Wires run through a hardened steel tube in a small drone and turn sideways close above its end. Vibration would saw them through on the edge. Design the protection for a tube end; each drone has two ends, so 4,000 a year.
- Tube: 4.98 outside. Its end is bored to 4.0 for a depth of 2.5, with a 0.2 chamfer at the mouth; below that the bore is 3.5.
- Other parts, with a bore of 5.0, slide over the tube's ends after this part is in.
- Wires at the fuller end: two leads of 1.52 and one cable of 0.7. At the other end: two leads of 0.8, one cable of 0.7 and one wire of 0.6. All have thin PTFE insulation.
- A circuit board lies 3.5 beyond the tube's end, and the wires need most of that room to bend.
- Inside a closed housing, with constant vibration. The wires should not rattle in the tube.

The part has to be softer than the insulation and flexible enough to push into a small bore, so it is moulded in silicone.

Its sleeve fills the 2.5-deep seat and is 4.06 across in a 4.0 bore, a light squeeze that centres it. Silicone mouldings this small vary by about 0.1, so the squeeze can vanish, and a film of silicone adhesive in the seat holds the part. The throat is 3.0 wide. The two main leads measure 3.04 side by side, so the rubber as drawn grips them by 0.04. A throat that comes out 0.1 wider loses that grip, and the thin cable of 0.7 lies loose in a gap of about 1.0 beside them, so the rubber alone can let this end rattle.

At the other end the throat is too wide: the four wires there bundle to about 1.8, so they lie loose by 1.2 and would rattle. So once the wires are drawn through, the straight lower 1.5 of the throat is filled round them with neutral-cure silicone, at both ends, which takes up the play. Under the circuit board this is done while the board is still held clear of the tube, and the wires just above the throat are coated too; the board is then drawn down before the silicone sets, and the coating makes up for what the wires drag out. The part itself can stay the same for both ends.

From 1 mm below the tube's end the throat widens, to 3.4 at the end and nearly 4 at the top. The wires start their bend on this flare and not on an edge. A rim on the steel face stops the sleeve from sliding in. As wide as the tube, at 4.98, it would be too wide for the parts with a bore of 5.0: moulded 0.1 over, it would measure 5.08, and they would drag on it and could tear it. So the rim is 4.8 across. It then measures 4.9 at most, and they pass. The outer 0.1 or so of the steel face stays bare, but the wires cross it on top of the rim, 0.5 clear. It stands only 0.5 high, which leaves 3.0 under the board for the bend.

The model, in FreeCAD:

```python
"""Mast grommet."""

import FreeCAD as App
import Part
from FreeCAD import Vector

MAST_D = 5
MAST_FIT = MAST_D - 0.02
MOUTH_D, MOUTH_L, MOUTH_SINK = 4, 2.5, 0.2  # each end of the bore is opened for a grommet
LINING = 0.5
RIM_D = 4.8  # parts with a bore of 5.0 pass it, even when it is moulded 0.1 over


def turned(points):
    """A solid of revolution about z from (radius, height) corners."""
    corners = [Vector(r, 0, z) for r, z in points]
    profile = Part.Face(Part.makePolygon(corners + corners[:1]))
    return profile.revolve(Vector(0, 0, 0), Vector(0, 0, 1), 360)


# Lines an end of the mast: its throat is filled with silicone round the wires, and its flare carries them round their bend, clear of the steel
out, throat, rim, flare = MOUTH_D / 2 + 0.03, MOUTH_D / 2 - LINING, RIM_D / 2, MAST_FIT / 2 - LINING

result = turned([(throat, -MOUTH_L), (out, -MOUTH_L), (out, -MOUTH_SINK), (out + MOUTH_SINK, 0), (rim, 0), (rim, LINING), (flare, LINING), (throat + MOUTH_SINK, 0), (throat, -1)])
Part.show(result)
```
